- A wall panel of an outdoor machine enclosure. It fills the 500 mm between a door and the next panel, 1,940 mm high, and carries the door's hinges.
- Datum: lower corner of the outer face on the door side; x away from the door, z up, depth inward. Seen from outside, the door is on the right.
- Door opening: z 110 to 1,535, on the side x < 0. Its seal needs a flat land at depth 48, from 8 to 22 mm into the opening.
- Hinges: M6 studs at x 19, z 205.5, 255.5, 1,389.5 and 1,439.5. The door weighs about 30 kg and is 900 wide.
- M8 joints, all at depth 27: door side z 55, 1,670, 1,916; other side z 190, 710, 1,230, 1,750; base rail x 150 and 400; roof x 250.
- Rain outside, 50 mm sound lining inside.
- 150 a year.

One sheet of 2 mm DC01, laser cut and folded into a tray, gives the skin and all four bolting flanges. The flanges are 44 mm deep, which leaves 17 mm of metal beyond the bolt line at 27.

On the door side the flange runs on to depth 48 and turns 25 mm into the opening. That lip is the seal's land: the seal ends at 22 mm. The lip stops 26 mm short of the opening's top and bottom, so that the lips of the sill and header can meet it there.

The hinge holes lie 19 mm from the folded edge, where the flange stiffens the skin. The door pulls on the upper hinge with about 30 × 9.81 × 450 / 1,184 = 112 N, so the sheet needs no doubler. Side flanges stop 5 mm short of the panel's ends, which leaves the corners open for the brake. Powder coating keeps the weather off the steel, but not out of the corners: the skin is notched there too, and each corner, left open, is a hole of 5 × 5 mm that lets rain in. So all four are filled with polyurethane sealant, over a foam backing, when the panel is bolted up. The pieces on both sides are notched alike, so each filling closes a hole 10 mm wide and 5 mm high. It is cut out and renewed whenever the panel comes off.

CAD program (FreeCAD, mm):

```python
"""Narrow wall panel, its door on the right seen from outside. Depth runs inward along -y."""

import math

import FreeCAD as App
import Part
from FreeCAD import Vector

WALL_H = 1940
CLEAR = {6: 6.6, 8: 9}  # clearance hole for each thread
SHEET = 2
RELIEF = 5  # leaves the corners open for the brake; they are filled with sealant at assembly
FLANGE = 44
BOLT_LINE = 27
REBATE, LIP = 48, 25  # the step that a door shuts on
REAR_W, DOOR_W, POST_W, NARROW_W = 760, 900, 250, 500
NARROW_X = REAR_W + DOOR_W + POST_W + DOOR_W
SILL_H, DOOR_H = 110, 1425
HEADER_Z = SILL_H + DOOR_H
DOOR_MID = SILL_H + DOOR_H / 2
NOTCH_BOLT_Z = WALL_H - 24
JAMB_BOLT_Z = (55, 1670, NOTCH_BOLT_Z)
SEAM_BOLT_Z = (190, 710, 1230, 1750)
REAR_FLOOR_BOLT_X, PLENUM_FLOOR_BOLT_X = (100,), (3800, 4220)  # wall and floor
FLOOR_RAIL_BOLT_X = (350, 3420)  # floor, wall and rail
RAIL_BOLT_X = (660, 880, 1540, 2030, 2690, 2960, 3210)  # wall and rail
ROOF_BOLT_X = (120, 640, 880, 1540, 2030, 2690, 3060, 3430, 4200)
POST_T = 4
HINGE_Z = 592
HINGE_STUD_X = (-19, 45)
HINGE_STUD_Z = 25
WAY = {"X": Vector(1, 0, 0), "Y": Vector(0, 1, 0), "Z": Vector(0, 0, 1)}


def both(half, middle=0):
    return (middle - half, middle + half)


def inset(span, by):
    return (span[0] + by, span[1] - by)


def grid(us, vs):
    return [(u, v) for u in us for v in vs]


def within(values, start, size):
    """Those of the values that fall on a piece, measured from its start."""
    return [v - start for v in values if start < v < start + size]


def across(axis, at, u, v):
    return {"X": Vector(at, u, v), "Y": Vector(u, at, v), "Z": Vector(u, v, at)}[axis]


def outline(axis, at, points):
    """A polygon with square corners; a third number rounds that corner."""
    corners = [across(axis, at, *p[:2]) for p in points]
    arcs = []
    for i, corner in enumerate(corners):
        radius = points[i][2] if len(points[i]) == 3 else 0
        back = (corners[i - 1] - corner).normalize()
        ahead = (corners[(i + 1) % len(corners)] - corner).normalize()
        middle = corner + (back + ahead) * (radius * (1 - math.sqrt(0.5)))
        arcs.append((radius, corner + back * radius, middle, corner + ahead * radius))
    edges = []
    for i, (radius, start, middle, end) in enumerate(arcs):
        edges.append(Part.LineSegment(arcs[i - 1][3], start).toShape())
        if radius:
            edges.append(Part.Arc(start, middle, end).toShape())
    return Part.Face(Part.Wire(edges))


def prism(axis, span, points):
    return outline(axis, span[0], points).extrude(WAY[axis] * (span[1] - span[0]))


def holes(axis, span, d, centres):
    return [
        Part.makeCylinder(d / 2, span[1] - span[0], across(axis, span[0], u, v), WAY[axis])
        for u, v in centres
    ]


def channel(width, tip):
    """The section of a U of folded sheet whose web lies along the first coordinate."""
    return [
        (0, tip),
        (0, 0, 2 * SHEET),
        (width, 0, 2 * SHEET),
        (width, tip),
        (width - SHEET, tip),
        (width - SHEET, SHEET, SHEET),
        (SHEET, SHEET, SHEET),
        (SHEET, tip),
    ]


def swapped(points):
    return [(v, u, *radius) for u, v, *radius in points]


DECK_BOLT_X = REAR_FLOOR_BOLT_X + FLOOR_RAIL_BOLT_X + RAIL_BOLT_X + PLENUM_FLOOR_BOLT_X
SKIN = (0, SHEET)


def wall_tray(width, height):
    sides = prism("Z", inset((0, height), RELIEF), channel(width, FLANGE))
    ends = prism("X", inset((0, width), RELIEF), swapped(channel(height, FLANGE)))
    return sides.fuse(ends)


def deck_holes(start, width):
    return holes("Z", SKIN, CLEAR[8], grid(within(DECK_BOLT_X, start, width), [BOLT_LINE]))


def eave_holes(start, width, height=WALL_H):
    return holes("Z", (height - SHEET, height), CLEAR[8], grid(within(ROOF_BOLT_X, start, width), [BOLT_LINE]))


def seam_holes(x, heights):
    return holes("X", both(POST_T, x), CLEAR[8], grid([BOLT_LINE], heights))


def jamb(x, way):
    """The flange at x runs on as a lip into the door opening."""
    return prism("Z", inset((SILL_H, HEADER_Z), LIP + 1), [
        (x, LIP),
        (x, REBATE, SHEET),
        (x + way * LIP, REBATE),
        (x + way * LIP, REBATE + SHEET),
        (x - way * SHEET, REBATE + SHEET, 2 * SHEET),
        (x - way * SHEET, LIP),
    ])


def hinge_holes(x, middle, spread=HINGE_Z):
    return holes("Y", SKIN, CLEAR[6], [(x, z) for hinge in both(spread, middle) for z in both(HINGE_STUD_Z, hinge)])


def make_near_narrow_panel():
    panel = wall_tray(NARROW_W, WALL_H).fuse(jamb(0, -1)).removeSplitter()
    return panel.cut(
        deck_holes(NARROW_X, NARROW_W)
        + eave_holes(NARROW_X, NARROW_W)
        + seam_holes(0, JAMB_BOLT_Z)
        + seam_holes(NARROW_W, SEAM_BOLT_Z)
        + hinge_holes(-HINGE_STUD_X[0], DOOR_MID)
    )


piece = make_near_narrow_panel()

result = piece.mirror(Vector(0, 0, 0), Vector(0, 1, 0))
Part.show(result)
```
